Cables and hoses cross bare steel faces at five places on the robot, and each place needs something to tie them to. Three places are on top of a frame beam with a 4 mm wall, two on a 6 mm bracket plate.

The widest bundle has four cables of 9, 9, 6 and 4 mm. Their centres lie at -15, -4, 6 and 14 mm from the middle of your part, 17 mm above the face. The other places hold one hose of 12 mm, one cable of 5 mm, or three cables of 5 mm with a hose of 8 mm.

Somebody will tug at the cables: allow 100 N along them at the top of the part. Outdoors, wet. 200 a year.

A closed arch keeps a cable tie from slipping off, and it can be cut flat from sheet without a bend. I use 4 mm S235, laser-cut and welded on by its two feet, then powder coated with the piece that carries it.

The widest bundle spans 35.5 mm, so the opening is 44 mm wide. It is 30 mm high: the thickest cables reach 21.5 mm, which leaves 8.5 mm under the bar to thread a tie.

The bar is 6 mm wide all round. A tug of 100 N at 33 mm height bends two feet of 6 x 4 mm, each with a modulus of 16 mm³, to about 103 MPa. The corners have a radius of 6 mm inside and 12 mm outside.

CAD program (CadQuery, mm):

```python
"""Cable loop."""

import cadquery as cq

FRAME_T = 4
LOOP_W, LOOP_H, LOOP_BAR = 44, 30, 6  # weld-on loops that cables are tied to

opening = (
    cq.Workplane("XY")
    .box(LOOP_W, LOOP_H, FRAME_T, centered=(True, False, True))
    .edges("|Z and >Y")
    .fillet(LOOP_BAR)
)

loop = (
    cq.Workplane("XY")
    .box(LOOP_W + 2 * LOOP_BAR, LOOP_H + LOOP_BAR, FRAME_T, centered=(True, False, True))
    .edges("|Z and >Y")
    .fillet(2 * LOOP_BAR)
    .cut(opening)
)

result = loop
```
